- Keeps a swinging crank centred on its pedestal in a pallet lift, one piece on each side.
- Shaft: 15.875 mm, hardened and ground; it turns with the crank.
- Gap to fill: 7.65 mm, between the pedestal's side face and the crank cheek.
- Pedestal: aluminium. Its bush seat opens at this face with a chamfer 19.3 mm across.
- Cheek: zinc-plated steel, rounded to 32 mm across round the shaft.
- Motion: the cheek swings 54° at each lift; no grease can be added, since the crank is pressed together.
- Side force: under 50 N, from the crank's own weight on bumps.
- 4,000 a year.

With no chance of greasing, a steel or aluminium ring would scrape on one of its neighbours. Acetal slides dry on both, and 50 N is little for it.

The thickness is 7.35 mm, which leaves 0.3 mm in each gap. The crank can then turn freely after pressing, yet cannot wander far enough to rub on the pedestal. The bore is 16.175 mm, 0.3 mm over the shaft, so the ring hangs loose and does not work as a bearing.

The outside may lie anywhere between the 19.3 mm chamfer, which it has to bridge, and the cheek's 32 mm. At 25 mm it bears on a ring almost 3 mm wide. The face load is about 50 N on 200 mm², or 0.25 MPa. It is turned and bored in one chucking and parted off, then faced, so that both sides are flat and parallel.

The model, in FreeCAD:

```python
"""Crank spacer."""

import FreeCAD as App
import Part
from FreeCAD import Vector

T6 = 6.35
CRANK_SHAFT_D = 15.875
PEDESTAL_W = 60
SIDE_PLAY = 0.3
LINK_Y = 31
CHEEK_Y = LINK_Y + T6 + SIDE_PLAY

d = 25
bore = CRANK_SHAFT_D + SIDE_PLAY
t = CHEEK_Y - PEDESTAL_W / 2 - SIDE_PLAY

disc = Part.makeCylinder(d / 2, t)
hole = Part.makeCylinder(bore / 2, t + 2, Vector(0, 0, -1))

result = disc.cut(hole)
Part.show(result)
```
